- Job: one of two floor rails for a shuttle that carries car bodies sideways. 80 a year.
- Datum: middle of the rail's length, on its centreline. Length 5,030.
- Wheels with polyurethane tyres, 60 wide, run on top between −2,019 and +2,069. Worst wheel load 4.9 kN.
- On one rail of the pair, guide rollers run along both sides, 70.4 apart face to face, from 1 to 19 mm below the running face.
- Seven steel tie plates, 80 long, carry it at 0, ±800, ±1,600 and ±2,475. Their tops are 40 below the running face.
- An end stop sits on each end, held by four M10 at ±18 across and at +2,313, +2,395, −2,263 and −2,345. Each set screws into a loose tapped bar, 54 × 12 × 200, under the running wall. A hit is 22 kN along the rail, 65 above its running face.
- A splice at the negative end needs two 8 mm holes, 20 and 100 from that end, at −20 and +20 across.
- Indoors. The pair should weigh well under 100 kg.

The neighbours leave a section 70 wide and 40 high. Solid bar would weigh 110 kg a rail, so I take hollow section with a 5 mm wall, at about 38 kg.

The longest span is 875. As a simple beam it sees 4,900 × 0.875 / 4 = 1.07 kNm, and the section modulus is about 11,000 mm³ with its rounded corners. That gives 97 MPa. A hit on the stop is worse: 22 kN × 85 mm = 1.87 kNm on about 8,200 mm³ at the bolt holes, or 230 MPa, plus 26 from the push. So I use S355.

The outer corners have a radius of 8, which leaves about 11 mm of flat side for the guide rollers. Inside, 60 × 30 is free, so the tapped bar slides in from the end and the stop's bolts need only 11 mm clearance holes in the top wall. The rail is sawn to length, drilled in a jig, welded to its ties and painted.

CAD program (CadQuery, mm):

```python
"""Rail."""

import cadquery as cq

CLEAR = {4: 4.5, 5: 5.5, 6: 6.6, 8: 9, 10: 11, 12: 13.5, 14: 15.5, 16: 17.5}
RAIL_L, RAIL_W, RAIL_H, RAIL_WALL, RAIL_R = 5030, 70, 40, 5, 8
SPLICE_HOLES, SPLICE_D = ((-20, 20), (20, 100)), 8  # across, and from the rail's negative end
STOP_YS = (2275, 2225)  # from the rail's middle to the front faces of the stops at its positive and negative ends
STOP_BOLTS = [(x, y) for x in (-18, 18) for y in (38, 120)]


def rounded_bar(w, h, r):
    return cq.Workplane("XY").box(w, RAIL_L, h).edges("|Y").fillet(r)


rail = (
    rounded_bar(RAIL_W, RAIL_H, RAIL_R)
    .cut(rounded_bar(RAIL_W - 2 * RAIL_WALL, RAIL_H - 2 * RAIL_WALL, RAIL_R - RAIL_WALL))
    .copyWorkplane(cq.Workplane("XY", origin=(0, 0, RAIL_H / 2)))
    .pushPoints([(x, s * (stop + y)) for s, stop in zip((1, -1), STOP_YS) for x, y in STOP_BOLTS])
    .hole(CLEAR[10], RAIL_WALL)
    .pushPoints([(x, y - RAIL_L / 2) for x, y in SPLICE_HOLES])
    .hole(SPLICE_D, RAIL_WALL)
)

result = rail
```
